- The cover closes a small servo from below, supports one end of its circuit board and clamps the lead's grommet.
- Datum: middle of the underside, x toward the lead, z up, mm.
- Case above: 41 x 20, corners R1.5, joint at z 4. Its spigot, 39.4 x 18.4, reaches down to z 3.6 and steps round each screw at R2.1.
- Four M2 screws from below at (±18.3, ±7.8), heads Ø3.4 x 0.8. Nothing may stand below z 0.
- Board: 18.1 wide, x -14 to 19.55, cut out at the lead end round both screws at R2.25 and for the grommet, 6.8 wide from x 17.95; 0.8 thick, underside z 2.7, small parts beneath. The motor sets its height for x below 10; only the end beyond that needs support.
- A 0.15 insulating film lies under the board.
- Grommet neck: 5 wide, in an opening from z 3.1 to 5.7 shared with the case.
- Dusty indoor use; 3,000 a year.

The cover has to be thin, stiff and close-fitting, so it is milled from 6061-T6 flat bar in two set-ups and anodised.

Its pocket follows the spigot with 0.05 mm a side. A ledge 0.85 wide carries the board at z 2.7 beyond x 10. Along the motor's part of the board the ledge drops by 0.3, so scatter in the motor's height doesn't bend the board.

The floor is at z 1.0. Above the film that leaves 2.7 - 1.15 = 1.55 mm for parts under the board. Five flutes, 1.2 wide and 0.4 deep, run along the underside and leave 0.6 mm of floor.

The corners are cut back 1.5 mm, with counterbores a further 0.9 deep. The screw heads end 1.6 mm above the underside, and 1.6 mm of metal stays under each head. A notch 0.9 deep in the end wall takes the lower part of the grommet's neck.

The part in CadQuery (millimetres):

```python
"""Bottom cover."""

import math
import cadquery as cq

CASE_L = 41
CASE_W = 20
CORNER_R = 1.5
SEAM_Z = 4
RIM_L = 39.4
RIM_W = 18.4
SPIGOT_PLAY = 0.05
SCREW_X, SCREW_Y = 18.3, 7.8
CORNERS = [(i * SCREW_X, j * SCREW_Y) for i, j in ((1, 1), (-1, 1), (-1, -1), (1, -1))]
CASE_CLEAR = 2.2
HEAD_ROOM_D = 3.6
HEAD_ROOM_H = 0.9
BOARD_Z = 2.7
POST_R, BAY_R = 2.1, 1.3
FLOOR_Z = 1
LEDGE_W = 0.8
LEDGE_X, LEDGE_RELIEF = 10, 0.3  # the ledge carries the board's lead end only; the motor's tabs set the height of the other end
LEDGE_END_X = -15.5
LEAD_Z, NOTCH_W, NOTCH_H = 4.4, 5, 2.6
RELIEF_R, RELIEF_H = 2.3, 1.5  # corner reliefs round the screws
FLUTES, FLUTE_PITCH, FLUTE_DEPTH = 5, 2, 0.4
FLUTE_W = 1.2


def polar(r, angle, about=(0, 0)):
    return about[0] + r * math.cos(math.radians(angle)), about[1] + r * math.sin(math.radians(angle))


def direction(a, b):
    return math.degrees(math.atan2(b[1] - a[1], b[0] - a[0]))


def level(z):
    return cq.Workplane("XY", origin=(0, 0, z))


def corner_reliefs():
    """The four corners, each rounded about its screw."""
    side = 4 * RELIEF_R
    return (
        level(0)
        .rarray(2 * (SCREW_X - RELIEF_R) + side, 2 * (SCREW_Y - RELIEF_R) + side, 2, 2)
        .rect(side, side)
        .extrude(RELIEF_H)
        .edges("|Z")
        .fillet(RELIEF_R)
    )


def bay(z, length, width, post_r, corner_r):
    """A pocket from z up that leaves a round post at each corner screw."""
    x, y, screw, reach = length / 2, width / 2, CORNERS[0], post_r + corner_r
    at_end = (x - corner_r, SCREW_Y - math.sqrt(reach**2 - (x - corner_r - SCREW_X) ** 2))
    at_side = (SCREW_X - math.sqrt(reach**2 - (y - corner_r - SCREW_Y) ** 2), y - corner_r)
    onto, off = (polar(post_r, direction(screw, centre), screw) for centre in (at_end, at_side))
    quarter = (
        level(z)
        .moveTo(x, 0)
        .lineTo(x, at_end[1])
        .radiusArc(onto, -corner_r)
        .radiusArc(off, post_r)
        .radiusArc((at_side[0], y), -corner_r)
        .lineTo(0, y)
        .lineTo(0, 0)
        .close()
        .extrude(SEAM_Z)
    )
    return quarter.mirror("YZ", union=True).mirror("XZ", union=True)


def spigot_bay(z, out=0):
    return bay(z, RIM_L + 2 * out, RIM_W + 2 * out, POST_R - out, BAY_R)


cover = level(0).box(CASE_L, CASE_W, SEAM_Z, centered=(True, True, False)).edges("|Z").fillet(CORNER_R)
cover = cover.cut(corner_reliefs())
cover = cover.cut(level(0).rarray(1, FLUTE_PITCH, 1, FLUTES).rect(CASE_L, FLUTE_W).extrude(FLUTE_DEPTH))

# Board ledge, room under the board, lead notch and screw holes
ledge_relief = (
    cq.Workplane("XY", origin=(LEDGE_END_X, 0, BOARD_Z - LEDGE_RELIEF))
    .box(LEDGE_X - LEDGE_END_X, RIM_W + 2 * SPIGOT_PLAY, SEAM_Z, centered=(False, True, False))
    .edges("|Z")
    .fillet(BAY_R)
)
cover = (
    cover.cut(spigot_bay(BOARD_Z, SPIGOT_PLAY))
    .cut(ledge_relief)
    .cut(spigot_bay(FLOOR_Z, -LEDGE_W))
    .cut(cq.Workplane("XY", origin=(CASE_L / 2, 0, LEAD_Z)).box(5, NOTCH_W, NOTCH_H))
)
from_below = cq.Workplane(cq.Plane(origin=(0, 0, RELIEF_H), xDir=(1, 0, 0), normal=(0, 0, -1)))
cover = cover.copyWorkplane(from_below).pushPoints(CORNERS).cboreHole(CASE_CLEAR, HEAD_ROOM_D, HEAD_ROOM_H)

result = cover
```
